Background: the foot of an indoor robot needs a dark edge that hides scuffs and carries a rubber switching strip. One part covers half of the circumference; 2,000 a year.

Datum: centre of the bottom plate's underside, x to the robot's left, y rearward, z up.
- Plate: steel, 388 × 456, corners R88, 6 thick, with M4 threads at (±188, −30), (±188, −122), (±60, −222), and the same behind.
- Switching strip: 6 high, 7 thick, stuck on the outside; it must end about 2 proud of the nose at y −236. Its lead enters at x 49, through a notch in the plate's edge, 7 wide and 11 deep.
- Skirt above starts at z 3.5; stay above z −4.
- Keep clear: caster openings of 120 at (±114, −160) in front, (±126, 148) behind; 8 mm sensor views at (20, −213) and (±167, −190) in front, (−20, 213) and (±157, 201) behind; the drive wheels' openings, from x ±129 to ±181 and y −72 to 72.
- Mop water and shoes.

One moulding for both ends halves the tooling, so the strip carries the cut-outs of the front and the rear casters and sensors together, and is turned round for the tail.

PC-ABS, coloured through, hides scratches. The section is an L. A 3 mm flange lies under the plate and reaches 12 mm inward for the screws. A lip rises 3 mm beside the plate's edge with 0.3 mm of play. Together they give the switching strip a band 6 mm high to stick to. The face stands 3.3 mm outside the plate, which puts the 7 mm strip at 238.3, just proud of the nose. Both faces of the lip have 1 degree of draft.

The screw slots are 4.8 × 5.8, long across the robot, since the side screws are 376 mm apart and shrinkage varies. Sensor holes are 10 mm, 1 mm clear all round. A 7 mm notch in the lip passes the lead.

The part in OpenSCAD (millimetres):

```openscad
// Kick strip. Half of the dark lower edge; z = 0 lies on the plate's underside.

$fn = 96;
FN_LARGE = 360;  // corners and caster cuts
eps = 0.01;

SIDES = [1, -1];

function pair(x, y) = [for (i = SIDES) [i * x, y]];

WALL = 3;
SEAM = 0.4;
DRAFT = 1;
PLATE_W = 194;
PLATE_L = 228;
PLATE_R = 88;
KICK_OUT = 3.3;
KICK_IN = 12;
KICK_LIP = 3;
KICK_HOLE = 4.8;  // ISO 273 coarse, drawn out across the robot for the moulding's shrinkage
KICK_SLOT = 1;
KICK_SCREWS = concat(pair(188, -30), pair(188, -122), pair(60, -222));
EDGE_LEADS = [[49, -PLATE_L], [-49, PLATE_L]];
EDGE_NOTCH = [7, 11];
CASTERS = concat(pair(114, -160), pair(126, 148));
CASTER_CUT = 120;
HOUSING_TURNS = [-30, -150, 60, 120];
EYE_R = 61;
END_DROPS = [[20, -213], [-20, 213]];
DROP_EYE = 8;

CORNER_DROPS = [
    for (i = [0 : len(CASTERS) - 1])
        CASTERS[i] + EYE_R * [cos(HOUSING_TURNS[i]), sin(HOUSING_TURNS[i])]
];

// The plate's outline, grown by grow1 at the bottom and by grow2 at the top.
module kick_body(grow1, grow2, h) {
    hull()
        for (x = SIDES, y = SIDES)
            translate([x * (PLATE_W - PLATE_R), y * (PLATE_L - PLATE_R), 0])
                cylinder(h = h, r1 = PLATE_R + grow1, r2 = PLATE_R + grow2, $fn = FN_LARGE);
}

module slot(length, d) {
    hull()
        for (i = SIDES)
            translate([i * length / 2, 0])
                circle(d = d);
}

module flange_cuts() {
    // clear of the casters, of the drop sensors' view and of the contact edge's lead
    for (p = CASTERS)
        translate([p.x, -abs(p.y)])
            circle(d = CASTER_CUT, $fn = FN_LARGE);
    for (p = concat([END_DROPS[0]], CORNER_DROPS))
        translate([p.x, -abs(p.y)])
            circle(r = DROP_EYE / 2 + 1);
    for (p = KICK_SCREWS)
        translate(p)
            slot(KICK_SLOT, KICK_HOLE);
}

module kick_ring() {
    difference() {
        translate([0, 0, -WALL])
            kick_body(KICK_OUT, KICK_OUT - (WALL + KICK_LIP) * tan(DRAFT), WALL + KICK_LIP);

        // room for the plate inside the lip
        kick_body(
            KICK_OUT - WALL - KICK_LIP * tan(DRAFT),
            KICK_OUT - WALL + eps * tan(DRAFT),
            KICK_LIP + eps
        );

        // opening inside the flange
        translate([0, 0, -WALL - eps])
            kick_body(-KICK_IN, -KICK_IN, WALL + 2 * eps);

        translate([0, 0, -WALL - eps])
            linear_extrude(WALL + 2 * eps)
                flange_cuts();

        // notch in the lip for the contact edge's lead
        translate([EDGE_LEADS[0].x - EDGE_NOTCH[0] / 2, EDGE_LEADS[0].y - 2 * KICK_OUT, 0])
            cube([EDGE_NOTCH[0], 4 * KICK_OUT, KICK_LIP + eps]);
    }
}

// the half in front of the seam
intersection() {
    kick_ring();
    translate([-PLATE_W - 10, -PLATE_L - 10 - SEAM, -WALL - 1])
        cube([2 * (PLATE_W + 10), PLATE_L + 10, WALL + KICK_LIP + 2]);
}
```
